This cover closes a robot joint's rear and steadies its cable tube. Heights run forward from the rear face; r is radius, in mm.

Housing: Ø70, ending at 7.8, bore Ø68.4. A fixed plate inside spans 11.7 to 14.9. M2 threads, 5.6 deep, start at 14.9, at r 32.2, 0/120/240°; a 2.5 dowel at r 32.2, 10°, reaches back to 7.9.

Tube bearing: 20 × 27 × 4, from 0.6 to 4.6, 30 rpm, light load. The tube sets its centre, not the housing.

Boards: r 28.5, from 4.5 forward, the rear one with a Ø28 hole that clears the bearing, screw heads back to 2.5; tabs to r 32.5 at 18–112°, 128–232° and 257–327°.

Sockets, reached from behind: power at r 26, 305°, 10.2 radially × 11.6. Signal at r 23.4, 4.25 radially, lengths 7 (75°, 105°), 10.75 (163°), 8.25 (199°), 5.75 (229°), 9.5 (260°).

Yearly need: 1,500.

The tube must decide where the cover sits. The Ø68.3 spigot therefore has 0.1 mm of play in the housing, the dowel sits in a radial slot, and the screws are tightened last. A round 2.55 mm hole would hinder this: along the dowel's radius it would let the cover shift only 0.025 mm each way, against the spigot's 0.05 mm, and any error in the hole's place would come off that. The slot is 2.55 mm wide and 2.8 mm long, which gives 0.15 mm each way, still sets the angle and leaves 0.55 mm of wall outside it. The spigot seats on the inner plate; the outer rim stops 0.1 mm short of the housing.

The cover is turned and milled from 6061-T6 bar. A boss of Ø30 holds the bearing in a Ø26.98 seat, a light press, over a 0.6 mm lip. Around it the floor is 1.5 mm thick, 1 mm below the screw heads. The room is Ø58, with three lobes out to r 33 for the board tabs, which leaves 1.15 mm of spigot wall.

Each M2 × 10 screw sits at the bottom of a notch 9.8 mm deep, on 1.9 mm of metal, and gets 4.9 mm of thread. A 5 mm notch there reaches the rim, so it is left open. The socket windows leave 0.6 mm or more along the sockets' sides and about 0.2 mm at the power sockets' square corners.

The part in build123d (millimetres):

```python
"""Rear cover."""

from math import cos, hypot, radians, sin
from build123d import *

BODY_D = 70
Z_SEAM = 7.8
NOTCH_W, NOTCH_R = 5, 32.5
COVER_ANGLES = range(0, 360, 120)
EASY = 0.1
BEARING_GRIP = 0.01
CLEAR = {2: 2.4, 2.5: 2.9, 3: 3.4}
DOWEL_SLIP, DOWEL_SLOT_L = 2.55, 2.8  # a radial slot: the dowel sets the cover's angle, the tube its centre
TUBE_BEARING, Z_TUBE_BEARING = (20, 27, 4), 0.6
RIM_R = 32.2  # the cover's screws and dowel
Z_CARRIER = 11.7
XT30_R = 26
XT30_ANGLE = 305
SIGNAL_R = 23.4
SIGNAL_PITCH = 1.25
SIGNAL_SOCKETS = {"CAN in": (75, 3), "CAN out": (105, 3), "IO": (163, 6), "STO": (199, 4), "RS485": (260, 5), "Battery": (229, 2)}
COVER_FLOOR, COVER_ROOM_D, COVER_BORE, COVER_SPIGOT_D, COVER_BOSS_D, Z_COVER_BOSS = 1.5, 58, 24.8, 68.4, 30, 4.1
LOBE_R, LOBE_W, LOBES = 29.8, 6.4, [(23, 107), (133, 227), (253, 347)]  # room for the boards between the notches
Z_COVER_SCREW, COVER_DOWEL_ANGLE = 9.8, 10
POWER_WINDOW, SIGNAL_WINDOW_W, WINDOW_CORNER = (11.4, 12.8), 6.2, 1.6


def polar(r, angles, turn=0):
    return [(r * cos(radians(a + turn)), r * sin(radians(a + turn))) for a in angles]


def spokes(r, angles, z=0):
    return [Rot(0, 0, a) * Pos(r, 0, z) for a in angles]


def profile(datum, *corners):
    """Half section from corners (diameter, height, "C" chamfer or "R" radius): rows of radius, z above the datum, and the arc that leads there."""
    points = [(c[0] / 2, c[1] - datum) for c in corners]
    rows = []
    for k, (r, z) in enumerate(points):
        if len(corners[k]) == 2:
            rows.append((r, z, 0))
            continue
        kind, size = corners[k][2][0], float(corners[k][2][1:])
        ways = [(a - r, b - z) for a, b in (points[k - 1], points[(k + 1) % len(points)])]
        (a, b), (c, d) = [(u / hypot(u, v), v / hypot(u, v)) for u, v in ways]
        arc = 0 if kind == "C" else size if a * d > b * c else -size
        rows += [(r + a * size, z + b * size, 0), (r + c * size, z + d * size, arc)]
    return rows


def section(rows):
    with BuildSketch(Plane.XZ) as sketch:
        with BuildLine():
            for start, end in zip(rows[-1:] + rows, rows):
                if end[2]:
                    RadiusArc(start[:2], end[:2], end[2])
                else:
                    Line(start[:2], end[:2])
        make_face()
    return sketch.sketch


def band(bore, d, z0, z1):
    return section(profile(0, (bore, z0), (d, z0), (d, z1), (bore, z1)))


def lobes(spans, width):
    with BuildSketch() as sketch:
        for start, end in spans:
            SlotArc(Edge.make_circle(LOBE_R, start_angle=start, end_angle=end), width)
    return sketch.sketch


def rim_slots(r, angles, width, z):
    """Round-ended slots that run out through a rim."""
    with BuildSketch(Plane.XY.offset(z)) as sketch:
        with Locations(*spokes(r + 4, angles)):
            SlotCenterToCenter(8, width)
    return sketch.sketch


def signal_length(pins):
    return (pins - 1) * SIGNAL_PITCH + 4.5


TUBE_BEARING_SEAT_D = TUBE_BEARING[1] - 2 * BEARING_GRIP
REAR_COVER = profile(
    0, (COVER_BORE, 0, "C0.2"), (BODY_D, 0, "C0.4"), (BODY_D, Z_SEAM - EASY, "C0.2"), (COVER_SPIGOT_D - EASY, Z_SEAM - EASY),
    (COVER_SPIGOT_D - EASY, Z_CARRIER, "C0.3"), (COVER_ROOM_D, Z_CARRIER, "C0.3"), (COVER_ROOM_D, Z_COVER_BOSS),
    (TUBE_BEARING_SEAT_D, Z_COVER_BOSS, "C0.3"), (TUBE_BEARING_SEAT_D, Z_TUBE_BEARING), (COVER_BORE, Z_TUBE_BEARING))
WINDOWS = [(XT30_R, XT30_ANGLE, *POWER_WINDOW)] + [(SIGNAL_R, a, SIGNAL_WINDOW_W, signal_length(n) + 1.6) for a, n in SIGNAL_SOCKETS.values()]

with BuildPart() as part:
    revolve(section(REAR_COVER))
    # room for the boards, round the tube bearing's boss and between the notches
    revolve(band(COVER_BOSS_D, COVER_ROOM_D, COVER_FLOOR, Z_COVER_BOSS), mode=Mode.SUBTRACT)
    extrude(Pos(0, 0, COVER_FLOOR) * lobes(LOBES, LOBE_W), Z_CARRIER, dir=(0, 0, 1), mode=Mode.SUBTRACT)
    extrude(rim_slots(NOTCH_R, COVER_ANGLES, NOTCH_W, 0), Z_COVER_SCREW, mode=Mode.SUBTRACT)
    with BuildSketch():
        with Locations(*polar(RIM_R, COVER_ANGLES)):
            Circle(CLEAR[2] / 2)
        with Locations(*spokes(RIM_R, [COVER_DOWEL_ANGLE])):
            SlotOverall(DOWEL_SLOT_L, DOWEL_SLIP)
    extrude(amount=Z_CARRIER, mode=Mode.SUBTRACT)
    with BuildSketch():  # socket windows
        for r, angle, across, along in WINDOWS:
            with Locations(*spokes(r, [angle])):
                RectangleRounded(across, along, WINDOW_CORNER)
    extrude(amount=COVER_FLOOR, mode=Mode.SUBTRACT)

result = part.part
```
